One of these parts lies on each end of an alternator's stator core, to keep the coils' wire at least 3 mm off that end and stop it slipping off the teeth while a needle winds it. The core has 18 teeth, 10 mm wide, between a ring of 76 mm diameter and pole shoes that end at 144 mm; measured from the core's end, the coils' ends lie between 44 and 67.5 mm from the axis and reach up to 9 mm at their outer end, the turning rotor's floor comes within 14 mm, and three bolt heads reach out to 34.1 mm from the axis. The core's slots have their own coat of fused epoxy, 0.25 mm thick, and the part is glued to the core before winding. The windings carry up to 340 V and may reach 155 °C, and the need is 60,000 a year.

Wire under tension has to turn round the end of each tooth without touching steel, at up to 155 °C and 340 V. I mould the part in PBT-GF30 V0: the glass keeps it stiff when hot, it insulates, and it does not feed a fire.

- The base copies the core's star and is 3 mm thick, which gives the distance asked for.
- Its bore is 70 mm, so it passes the bolt heads with 0.9 mm to spare and they clamp on steel, not on plastic.
- A ring wall 4 mm high guards the inner side.
- On each shoe a post 8 mm wide and 1.6 mm thick rises 6 mm, as high as the coil builds up there. It stands 1.1 mm outside the coil.
- The tallest point is 9 mm above the core, 5 mm short of the rotor's floor.

The side toward the core is flat and everything else rises from the other, so a plain two-plate mould suffices, and the same part fits both ends.

The model, in build123d:

```python
"""Stator insulator. Its ring and its posts keep the coils' ends on the teeth. The origin is in the middle of the core, whose end is at z = 19."""

import math
from build123d import *

X, Y, Z = "X", "Y", "Z"
STATOR_D = 144
STATOR_L = 38
YOKE_D = 76
TEETH = 18
TOOTH_W = 10
BOBBIN_T = 3


def polar(r, degrees):
    return r * math.cos(math.radians(degrees)), r * math.sin(math.radians(degrees))


def around(axis, count, start=0):
    """A circular pattern about an axis."""
    return Locations(*[Rot(**{axis: start + k * 360 / count}) for k in range(count)])


def rect(u0, u1, v0, v1, r=0):
    return [(u0, v0, r), (u1, v0, r), (u1, v1, r), (u0, v1, r)]


def corners(outline):
    """Each corner with its radius and the ways in and out."""
    points = [Vector(*p[:2]) for p in outline]
    for k, p in enumerate(points):
        yield p, (*outline[k], 0)[2], (p - points[k - 1]).normalized(), (points[(k + 1) % len(points)] - p).normalized()


def closed(runs):
    """The face inside single points and three-point arcs, joined by lines."""
    edges = []
    for run, following in zip(runs, [*runs[1:], runs[0]]):
        if len(run) == 3:
            edges.append(Edge.make_three_point_arc(*run))
        if (Vector(run[-1]) - Vector(following[0])).length > 1e-6:
            edges.append(Edge.make_line(run[-1], following[0]))
    return Face(Wire(edges))


def sketch(outline):
    if isinstance(outline, (Face, Sketch)):
        return outline.face()
    runs = []
    for p, r, way_in, way_out in corners(outline):
        half = math.radians(way_in.get_angle(way_out)) / 2
        reach = r * math.tan(half)
        runs.append((p - way_in * reach, p + (way_out - way_in).normalized() * (r / math.cos(half) - r), p + way_out * reach) if r else (p,))
    return closed(runs)


def plane(axis, h):
    return {X: Plane.YZ.offset(h), Y: Plane.XZ.offset(-h), Z: Plane.XY.offset(h)}[axis]


def level(shape, axis, h):
    """The edges that lie wholly at h along the axis."""
    return [e for e in shape.edges() if all(abs(getattr(e @ k, axis) - h) < 1e-3 for k in (0, 0.4, 1))]


def slab(axis, outline, a, b, draft=0, edge=0):
    """An outline extruded from a to b; it narrows by draft toward b, where its rim is rounded by edge."""
    face, way = plane(axis, a) * sketch(outline), Vector(**{axis: b - a}).normalized()
    body = extrude(face if face.normal_at().dot(way) > 0 else -face, abs(b - a), dir=way, taper=draft, mode=Mode.PRIVATE).solid()
    return body.fillet(edge, level(body, axis, b)) if edge else body


def pad(axis, outline, a, b, draft=0, edge=0, mode=Mode.ADD):
    add(slab(axis, outline, a, b, draft, edge), mode=mode)


def pegs(axis, d, a, b, at=((0, 0),), draft=0):
    """Round bodies from a to b, d across at a."""
    length, way = abs(b - a), Vector(**{axis: b - a})
    feet = [Plane(plane(axis, a).from_local_coords(tuple(p)), z_dir=way) for p in at]
    tip = d / 2 - length * math.tan(math.radians(draft))
    return [Solid.make_cone(d / 2, tip, length, foot) if draft else Solid.make_cylinder(d / 2, length, foot) for foot in feet]


def boss(axis, d, a, b, at=((0, 0),), draft=0, mode=Mode.ADD):
    add(pegs(axis, d, a, b, at, draft), mode=mode)


def drill(axis, d, a, b, at=((0, 0),), draft=0):
    boss(axis, d, a, b, at, draft, Mode.SUBTRACT)


def turn(axis, profile, at=(0, 0), mode=Mode.ADD):
    """Revolves a profile of (radius, place along the axis)."""
    body = revolve(Plane.XZ * sketch(profile), Axis.Z, mode=Mode.PRIVATE)
    add(Plane(plane(axis, 0).from_local_coords(tuple(at)), z_dir=Vector(**{axis: 1})) * body.solid(), mode=mode)


SHOE_R = STATOR_D / 2 - 4


def stator_star(a, b, bore):
    boss(Z, YOKE_D, a, b)
    with around(Z, TEETH):
        pad(Z, closed([[(YOKE_D / 2 - 2, -TOOTH_W / 2)], [(SHOE_R, -TOOTH_W / 2)], [polar(SHOE_R + 2.5, -8)], [polar(STATOR_D / 2, k) for k in (-8, 0, 8)],
                       [polar(SHOE_R + 2.5, 8)], [(SHOE_R, TOOTH_W / 2)], [(YOKE_D / 2 - 2, TOOTH_W / 2)]]), a, b)
    drill(Z, bore, a, b)


top = STATOR_L / 2 + BOBBIN_T
with BuildPart() as part:
    stator_star(STATOR_L / 2, top, YOKE_D - 6)
    turn(Z, [(YOKE_D / 2 - 2, top), (YOKE_D / 2 - 0.4, top), (YOKE_D / 2 - 0.5, top + 4), (YOKE_D / 2 - 1.9, top + 4)])
    with around(Z, TEETH):
        pad(Z, rect(SHOE_R + 0.6, SHOE_R + 2.2, -4, 4), top, top + 6, 1)

result = part.part
```
